- Passes under the palm of an air-driven glove and keeps the glove's back down on the hand while the knuckles are driven.
- Datum: the hand's centre line at the glove's front seam; x toward the thumb, y toward the wrist.
- It joins the inner faces of the glove's sides. Thumb side: x = 42.5 at y = 0 and 35.3 at y = 40. Little finger's side: x = -41.5 at y = 0 and -34.6 at y = 40.
- The thumb's web must stay free from x = 10 outward, behind about y = 10.
- Driving four fingers tips the glove's back up at the front; the band takes about 18 N, half at each end.
- Worn on the skin, sweaty, wiped clean.
- 60,000 a year, for left and right hands.

A soft band that gives a little with the palm is enough here, so I die-cut it from firm 1.5 mm stretch cloth. It stays flat until it is sewn in.

The front edge spans the full 84 mm between the glove's sides. On the little finger's side the band is 24 mm long, which spreads the pull over the palm. It narrows toward the thumb, and from x = 10 on it is 9 mm long, to pass in front of the web. That neck is the weakest section: 9 N on 9 x 1.5 mm is 0.7 MPa, which is little for cloth. Its stretch decides the cloth: at 1 N per mm of width, ordinary stretch cloth gives about 30%. The band would then lengthen by about 18 mm and the glove's back would rise about 9 mm at the front. So I specify a firm cloth that gives at most 10% across the hand at that load: the band lengthens by about 6 mm at most, and the back rises about 3 mm.

The ends follow the taper of the glove's sides, so they meet them without a pucker. Turned over, the same piece fits the other hand, and one steel-rule die cuts both.

CAD program (build123d, mm):

```python
"""Palm band. Firm stretch cloth round the palm, which gives at most 10% across the hand at 1 N per mm of width: it holds the hand's back down while the knuckles are driven, and narrows to pass in front of the thumb. The glove's front seam lies at y = 28 here"""

from build123d import *

CLOTH = 1.5  # thickness of the band, and of the glove's sides
SEAM_Y, HAND_END = 28, 86
LITTLE_SIDE, THUMB_SIDE = (-43, -33), (44, 33.5)  # at the seam and at the wrist
PALM_Y, WEB_Y, WEB_X = (SEAM_Y, 52), 37, 10  # the band under the palm; from WEB_X on, it keeps in front of WEB_Y, and so of the thumb's web


def side_x(side, y):
    return side[0] + (side[1] - side[0]) * (y - SEAM_Y) / (HAND_END - SEAM_Y)


PALM = [(side_x(THUMB_SIDE, SEAM_Y) - CLOTH, SEAM_Y), (side_x(THUMB_SIDE, WEB_Y) - CLOTH, WEB_Y), (WEB_X, WEB_Y), *((side_x(LITTLE_SIDE, y) + CLOTH, y) for y in PALM_Y[::-1])]

with BuildPart() as band:
    with BuildSketch():
        Polygon(*PALM, align=None)
    extrude(amount=CLOTH)

result = band.part
```
